The hull of a 300 kg tracked robot needs a floor and a rear wall that keep water out and carry its contents. Sizes in mm, from the centreline, the front panel's inner face and the floor's underside.

- Welded neighbours: side plates 364 apart, their lower rear corner bevelled 71 × 71; deck underside 245 up. The rear wall's outer face lies at 853.
- Two 25 kg batteries rest on the floor, centred at 85 and 254.
- M10 gas fittings: 162 right, at 105 and 274.
- M6 screws through the floor: ±55 at 460 and 640; on the centreline at 678 and 748.
- M6 screws through the rear wall: ±65, 105 and 205 up; 128 right, 102 and 172 up.
- Rear wall, left: camera M16 × 1.5, 135 out and 135 up; key switch M22 × 1.5, 125 out and 187 up.
- Mud and knocks from below.
- 25 a year.

Floor and rear wall have to be tight, and every joint between them would be one more weld to seal. I make both from one 5 mm sheet of 5052-H32, which bends and welds well.

Two bends of 45 degrees follow the bevel of the side plates. Their inside radius is 8 mm, more than the sheet's thickness, so the outer skin doesn't crack. The sheet is 364 mm wide and fits between the sides, where fillet welds close its edges.

Laser cutting makes the outline and all the holes before bending; no hole lies in a bend. The M6 screws get 6.6 mm clearance holes, as their threads are in the units they hold.

Camera, key switch and gas fittings screw straight into tapped holes. Five millimetres give the 1.5 mm pitch just over three turns, enough for light fittings bedded in sealant, and no nuts are needed inside.

The model, in CadQuery:

```python
"""Belly: floor and rear wall in one sheet.

x runs to the left from the centreline, y to the rear and z up. The front panel's inner face lies at y = -235, the floor's underside at z = 125.
"""

import math

import cadquery as cq

CLEAR = {3: 3.4, 4: 4.5, 5: 5.5, 6: 6.6, 8: 9, 10: 11}
HULL_X, SIDE_T, SKIN_T, DECK_T, BEND_R = 190, 8, 5, 10, 8
INSIDE_X = HULL_X - SIDE_T
DECK_Z = 380
BELLY_Z = 125
STERN_Z = 198
UNDER_DECK, FLOOR_Z = DECK_Z - DECK_T, BELLY_Z + SKIN_T
FRONT_Y = -240
REAR_Y = 618
REAR_CAMERA = (135, 260)
ARMING_SWITCH = (125, 312)  # x, z of the key switch; it arms the tool on the robot's boom, and sits on the rear wall to be away from it
BATTERY_Y = (-150, 19)
GAS_PORT = (-120, 20, 6)
GAS_OUTLET_X = -162
TRAY_Y = 315
PILLARS = (110, 180)
CONTROLLER_AT = (0, 280)
CONTROLLER_SCREWS = (130, 100)
POWER_BOX_AT = (-128, 262)
POWER_BOX_SCREWS = 70
RADIO_Y = 478
RADIO_SCREWS = 70


def corners(w, h, x=0, y=0):
    return [(x + i * w / 2, y + j * h / 2) for i in (-1, 1) for j in (-1, 1)]


def bends(*points):
    """Selects the edges along x whose middles lie at the given y, z."""
    first, second = [cq.selectors.NearestToPointSelector((0, y, z)) for y, z in points]
    return first + second


# The sheet's middle line bends by 45 degrees at (KNEE_Y, BELLY_Z + SKIN_T / 2) and (REAR_Y - SKIN_T / 2, STERN_Z)
KNEE_Y = REAR_Y - STERN_Z + BELLY_Z
MITRE = SKIN_T / 2 * math.tan(math.radians(45 / 2))
OUTER_BENDS = [(KNEE_Y + MITRE, BELLY_Z), (REAR_Y, STERN_Z - MITRE)]
INNER_BENDS = [(KNEE_Y - MITRE, FLOOR_Z), (REAR_Y - SKIN_T, STERN_Z + MITRE)]
BELLY_SECTION = [(FRONT_Y + SKIN_T, BELLY_Z), *OUTER_BENDS, (REAR_Y, UNDER_DECK),
                 (REAR_Y - SKIN_T, UNDER_DECK), *reversed(INNER_BENDS), (FRONT_Y + SKIN_T, FLOOR_Z)]
FLOOR_M6 = corners(*PILLARS, 0, TRAY_Y) + [(0, RADIO_Y + k * RADIO_SCREWS / 2) for k in (-1, 1)]
GAS_OUTLETS = [(GAS_OUTLET_X, y + GAS_PORT[1]) for y in BATTERY_Y]
REAR_M6 = corners(*CONTROLLER_SCREWS, *CONTROLLER_AT) + [(POWER_BOX_AT[0], POWER_BOX_AT[1] + k * POWER_BOX_SCREWS / 2) for k in (-1, 1)]

FLOOR = cq.Workplane("XY", origin=(0, 0, FLOOR_Z))
REAR_WALL = cq.Workplane("XZ", origin=(0, REAR_Y - SKIN_T, 0))  # the wall's inner face

belly = (
    cq.Workplane("YZ")
    .polyline(BELLY_SECTION).close()
    .extrude(INSIDE_X, both=True)
    .edges(bends(*INNER_BENDS)).fillet(BEND_R)
    .edges(bends(*OUTER_BENDS)).fillet(BEND_R + SKIN_T)
)
belly = (
    belly.copyWorkplane(FLOOR)
    .pushPoints(FLOOR_M6).hole(CLEAR[6], SKIN_T)
    .pushPoints(GAS_OUTLETS).hole(10, SKIN_T)
)
belly = (
    belly.copyWorkplane(REAR_WALL)
    .pushPoints(REAR_M6).hole(CLEAR[6], SKIN_T)
    .pushPoints([REAR_CAMERA]).hole(16, SKIN_T)  # M16 x 1.5
    .pushPoints([ARMING_SWITCH]).hole(22, SKIN_T)  # M22 x 1.5
)

result = belly
```
